Inside the neck end of a mandolin's body, one block joins the neck to the sides, top and back. Y is measured from the tail and Z up from the rim's top edge.

- The neck's heel meets the body at Y = 303.8. Its dovetail tenon is 16 mm long and 24 mm wide at the root at Z = 3.5. It flares 14° a side toward its end and narrows 7° a side toward the back. It is lowered in from above, glued and clamped.
- The sides' inner faces lie 28.4 mm from the centre line at Y = 303.8 and 44 mm at Y = 273, on a 192.2 mm radius. Linings end there.
- Top and back are glued on at Z = 0 and Z = −36; both are flat from Y = 268.5.
- A 4 mm dowel passes through at X = 19, Y = 278.
- The strings load the joint with 29 N·m for years.
- 2,000 a year.

The joint's moment tries to pull the tenon out, so the socket needs solid wood round it. The block runs from Y = 270 to 303.8 and fills the space between the sides. That leaves about 17 mm behind the socket and about 20 mm beside its widest part.

I rout it from mahogany, which cuts cleanly and glues well. The socket is open at top and bottom, so a dovetail cutter can run right through.

Its flanks match the tenon, but it is 16.5 mm deep. The 0.5 mm of air behind the tenon lets the tapered flanks wedge and the heel's shoulders close first. If the tenon bottomed, the shoulders would stay open.

The block is 36 mm high, level with the rim, and gives both plates a flat glue face. The dowel's hole is 4.1 mm and runs through, about 7 mm behind the socket.

The part in FreeCAD (millimetres):

```python
"""Neck block."""

import math

import FreeCAD as App
import Part
from FreeCAD import Vector

TAIL_R, TAIL_A = 115, 24
BOUT_R, BOUT_A = 134, 114.5
WAIST_R, WAIST_A = 190, 26.5
SIDE_T = 2.2
RIM_H = 36  # sides, linings and blocks are level, and the binding stands on the sides
LINING_T = 5
NECK_BLOCK_A = 10  # degrees of rim
DOWEL_HOLE = 4.1
DOWELS = [(19, 12), (19, 278)]
TENON_ROOT, TENON_L, TENON_FLARE, TENON_TAPER = 24, 16, 14, 7  # width at the top, length, and degrees a side
TENON_GAP = 0.5
EDGE_T = 3.5


def tan(degrees):
    return math.tan(math.radians(degrees))


def mirrored(half):
    """The corners of an outline that is symmetric about Y."""
    return [*half, *[(-x, y) for x, y in reversed(half)]]


def tenon_half(z, depth):
    """Half the dovetail's width at a height, so far behind the shoulders."""
    return TENON_ROOT / 2 + (z - EDGE_T) * tan(TENON_TAPER) + depth * tan(TENON_FLARE) / math.cos(math.radians(TENON_TAPER))


def rim_arcs(inset, stop=0):
    """The treble half of the rim, less stop degrees at the neck."""
    return [(TAIL_R - inset, TAIL_A), (BOUT_R - inset, BOUT_A), (WAIST_R + inset, stop - WAIST_A)]


def rim_end(inset, stop=0):
    """The point where the treble half of the rim ends."""
    x, y, heading = 0, inset, 0
    for radius, angle in rim_arcs(inset, stop):
        a, b = math.radians(heading), math.radians(heading + angle)
        r = math.copysign(radius, angle)
        x += r * (math.sin(b) - math.sin(a))
        y += r * (math.cos(a) - math.cos(b))
        heading += angle
    return x, y


JOINT_X, JOINT_Y = rim_end(0)


def dovetail(length):
    def outline(z):
        corners = mirrored([(tenon_half(z, depth), -depth) for depth in (length, -1)])
        points = [Vector(x, JOINT_Y + y, z) for x, y in corners]
        return Part.makePolygon(points + points[:1])

    return Part.makeLoft([outline(-RIM_H), outline(EDGE_T)], True, True)


def neck_block_half():
    """The treble half of the block, which runs straight on from the end of the waist to the joint."""
    inner = Vector(*rim_end(SIDE_T + LINING_T + 1, NECK_BLOCK_A))
    start = Vector(*rim_end(SIDE_T, NECK_BLOCK_A))
    middle = Vector(*rim_end(SIDE_T, NECK_BLOCK_A / 2))
    end = Vector(*rim_end(SIDE_T))
    joint_x = end.x + (JOINT_Y - end.y) / tan(TAIL_A + BOUT_A - WAIST_A)
    straights = Part.makePolygon([
        end,
        Vector(joint_x, JOINT_Y, 0),
        Vector(0, JOINT_Y, 0),
        Vector(0, inner.y, 0),
        inner,
        start,
    ])
    waist = Part.Arc(start, middle, end).toShape()
    return Part.Face(Part.Wire(straights.Edges + [waist])).extrude(Vector(0, 0, -RIM_H))


dowel_hole = Part.makeCylinder(DOWEL_HOLE / 2, RIM_H, Vector(*DOWELS[1], -RIM_H))

half = neck_block_half()
block = half.fuse(half.mirror(Vector(0, 0, 0), Vector(1, 0, 0))).removeSplitter()
result = block.cut(dovetail(TENON_L + TENON_GAP)).cut(dowel_hole)
Part.show(result)
```
